- Job: the beam that presses the upper yoke of a transformer core from the low-voltage side, and holds the coils down.
- Datum: middle of the yoke; x along it, y outward from the core's mid-plane, z up.
- Seat against the core's insulation: y = 120.
- Four M12 studs pull it to the core, 17 kN at each end: x = ±543, z = 51 and x = ±574, z = −1. None can pass through the core, yet the middle limb must be pressed too.
- Three steel pins, 35.6 mm in diameter, at x = 0 and ±435, z = 0, hold it down.
- Six vertical M12 screws at y = 145, 104.3 mm either side of each pin, push it up with 3 kN each. The pins' plates pull at y = 115.5.
- Five M5 screws for cable clips on top, y = 141: x = 255, 100, −180, −385, −520.
- Lifting plates stand on it, 9.8 kN each.
- Room: y up to 200, z above −50.
- Indoors; 500 a year.

The screws push 29.5 mm outside the plates that hold the beam down, so they roll it with 6 × 3,000 × 29.5 = 531 N·m. That calls for a closed section: S235 tube, 120 × 50 × 5 mm, sawn to 1,340 mm and drilled in a jig.

The stud nuts bear inside, through plates, on the core-side wall. That wall has 13.5 mm holes, and the outer wall has 30 mm holes opposite them to let nut and socket in.

The studs pull only at the ends, so a straight tube would bow away from the middle limb. It is cambered 2.2 mm first, and drawn here as the studs pull it straight.

Each pin passes through a 36 mm hole, countersunk 3 mm deep for a weld that can be dressed flush under the plate. The M12 holes in the lower wall have under three threads, so a nut beneath must take each screw's thrust. The clip holes are tapped M5 in the top wall.

CAD program (CadQuery, mm):

```python
"""LV clamp. The origin is the middle of the tube, at y = 145 and z = 20 from the middle of the yoke."""

from math import cos, radians, sin
import cadquery as cq

FOOT_H = 50
DAMPER_T = 5
LIMB_PITCH = 435
LIMBS = (-LIMB_PITCH, 0, LIMB_PITCH)
PACKETS = ((180, 50), (170, 64), (155, 77), (135, 89), (115, 98), (95, 106))  # sheet width and half stack, 323 cm2 net
CORE_W, CORE_Y = PACKETS[0][0], PACKETS[-1][1]
WINDOW_H = 790
YOKE_PITCH = WINDOW_H + CORE_W
LOWER_YOKE_Z = FOOT_H + DAMPER_T + CORE_W / 2
UPPER_YOKE_Z = LOWER_YOKE_Z + YOKE_PITCH
TIE_T = 8
TIE_INSULATION_T, TIE_WRAP_T = 5, 0.5
TIE_STACK = TIE_INSULATION_T + TIE_T + 2 * TIE_WRAP_T
PIN_SEAT = 36
PIN_WELD = 3  # depth of the weld groove round it in the clamp's wall
CLAMP_L, CLAMP_H, CLAMP_D, CLAMP_WALL, CLAMP_R = 1340, 120, 50, 5, 8
CLAMP_IN = CORE_Y + TIE_STACK
CLAMP_Y = CLAMP_IN + CLAMP_D / 2
UPPER_CLAMP_Z = 1135
UPPER_STUDS = [(side * x, z) for side in (-1, 1) for x, z in ((543, 31), (574, -21))]
ACCESS_D = 30
ARC_Y = 25  # the coils are oblong: their two arcs are centred this far before and behind the limb's axis
UPPER_BLOCK_ANGLE = 41
PRESS_R = (CLAMP_Y - ARC_Y) / cos(radians(UPPER_BLOCK_ANGLE))  # from the arc's centre: the pressure screws stand where the coils' support blocks, at that angle from y, cross the middle of the clamp
PRESS_XS = [x + side * PRESS_R * sin(radians(UPPER_BLOCK_ANGLE)) for x in LIMBS for side in (-1, 1)]
CLIP_BORES, CLIP_Y = {255: 4, 100: 4, -180: 7, -385: 7, -520: 7}, 141  # by x; and the line of their screws
CLEARANCE = {4: 4.5, 5: 5.5, 10: 11, 12: 13.5}


def clamp_tube(studs, pin_z):
    """A yoke clamp along x, as the studs draw it straight, its +y wall toward the core. The stud plates bear on the inside of that wall."""
    bore = (
        cq.Workplane("XY")
        .box(CLAMP_L, CLAMP_D - 2 * CLAMP_WALL, CLAMP_H - 2 * CLAMP_WALL)
        .edges("|X")
        .fillet(CLAMP_R - CLAMP_WALL)
    )
    front = cq.Workplane("XZ", origin=(0, -CLAMP_D / 2, 0))
    rear = cq.Workplane("ZX", origin=(0, CLAMP_D / 2, 0))  # its local x is z, its local y is x
    return (
        cq.Workplane("XY")
        .box(CLAMP_L, CLAMP_D, CLAMP_H)
        .edges("|X")
        .fillet(CLAMP_R)
        .cut(bore)
        .copyWorkplane(front)
        .pushPoints(studs)
        .hole(ACCESS_D, CLAMP_WALL)
        .copyWorkplane(rear)
        .pushPoints([(z, x) for x, z in studs])
        .hole(CLEARANCE[12], CLAMP_WALL)
        .copyWorkplane(rear)
        .pushPoints([(pin_z, x) for x in LIMBS])
        .cskHole(PIN_SEAT, PIN_SEAT + 2 * PIN_WELD, 90, CLAMP_WALL)
    )


def upper_clamp():
    return (
        clamp_tube(UPPER_STUDS, UPPER_YOKE_Z - UPPER_CLAMP_Z)
        .copyWorkplane(cq.Workplane("XY", origin=(0, 0, -CLAMP_H / 2 + CLAMP_WALL)))
        .pushPoints([(x, 0) for x in PRESS_XS])
        .hole(12, CLAMP_WALL)  # M12 for the pressure screws; the nut under the wall takes their thrust
    )


clamp = (
    upper_clamp()
    .rotate((0, 0, 0), (0, 0, 1), 180)
    .copyWorkplane(cq.Workplane("XY", origin=(0, 0, CLAMP_H / 2)))
    .pushPoints([(x, CLIP_Y - CLAMP_Y) for x in CLIP_BORES])
    .hole(5, CLAMP_WALL)  # M5 for the cable clips
)

result = clamp
```
